At the end of each closing or earthing stroke a lever, the sector, lands on a polyurethane ring. Your part holds that ring. There are two in a switch, so 4,000 a year.

Heights count from the front face of the mechanism's rear plate, which is 4 mm of S355 with a 12 mm hole at each stop. The sector's arm is 6 mm thick and swings past at 22 to 28 mm, striking the ring from the side. The ring is Ø36 with a 12 mm bore, 9.5 mm long and of 95 Shore A. Its front face belongs at 26.5 mm. It must not be able to work its way off, even if its glue fails, because it would then jam the mechanism.

We estimate 2.6 kN on the ring, still to be tested, up to 5,000 times. The main spring sweeps across at 28.7 mm, so nothing may stand higher. Nothing may project behind the plate either.

A sideways blow of 2.6 kN, about 24 mm above a plate only 4 mm thick, is mainly a problem of bending. I turn a stepped post from S355 bar, which welds well to the plate.

A Ø11.92 spigot, 3.7 mm long, locates it and ends inside the plate. The foot is Ø40 × 4. With a weld round it, it spreads the moment over 40 mm of plate instead of the 12 mm hole.

The shank is Ø16 up to 17 mm, where the ring rests on its step. Just above the foot it sees 2,600 × 20.25 / 402 = 131 MPa.

The ring sits on a Ø11.92 neck, exactly 9.5 mm long. A head of Ø15 × 1.5 holds it there: the elastic ring can be pushed on over the head, but the 1.5 mm lip all round keeps it from creeping off. The head ends at 28 mm, just under the spring. Zinc plating follows after welding.

The model, in FreeCAD:

```python
"""Sector stop. The buffer is pushed on over its head."""

import FreeCAD as App
import Part
from FreeCAD import Vector

RUN = 0.08
PLATE_T = 4
REAR_DEPTH = 30
INNER_DEPTH = REAR_DEPTH + PLATE_T
STUD_D = 12
STUD_SEAT_L = PLATE_T - 0.3
SECTOR_T = 6
SECTOR_DEPTH = 56
SECTOR_STOP_D = 16
SECTOR_STOP_FOOT = (40, 4)
BUFFER_BORE = 12
BUFFER_L = 9.5
SECTOR_STOP_HEAD = (15, 1.5)
BUFFER_DEPTH = SECTOR_DEPTH + SECTOR_T - SECTOR_STOP_HEAD[1] - BUFFER_L


def stepped(start, *steps):
    """A turned body along z from start; each step is (diameter, the z at which it ends)."""
    cylinders, z = [], start
    for diameter, end in steps:
        cylinders.append(Part.makeCylinder(diameter / 2, end - z, Vector(0, 0, z)))
        z = end
    return cylinders[0].multiFuse(cylinders[1:]).removeSplitter()


def end_edge(body, end):
    """The outer edge of a turned body's lower (0) or upper (-1) end."""
    circles = [e for e in body.Edges if isinstance(e.Curve, Part.Circle)]
    heights = sorted(e.CenterOfMass.z for e in circles)
    at_end = [e for e in circles if abs(e.CenterOfMass.z - heights[end]) < 1e-4]
    return max(at_end, key=lambda e: e.Curve.Radius)


(head_d, head_l), seat = SECTOR_STOP_HEAD, BUFFER_DEPTH - INNER_DEPTH
stop = stepped(
    -STUD_SEAT_L, (STUD_D - RUN, 0), SECTOR_STOP_FOOT, (SECTOR_STOP_D, seat), (BUFFER_BORE - RUN, seat + BUFFER_L), (head_d, seat + BUFFER_L + head_l),
)
stop = stop.makeChamfer(0.8, [end_edge(stop, 0), end_edge(stop, -1)])

result = stop
Part.show(result)
```
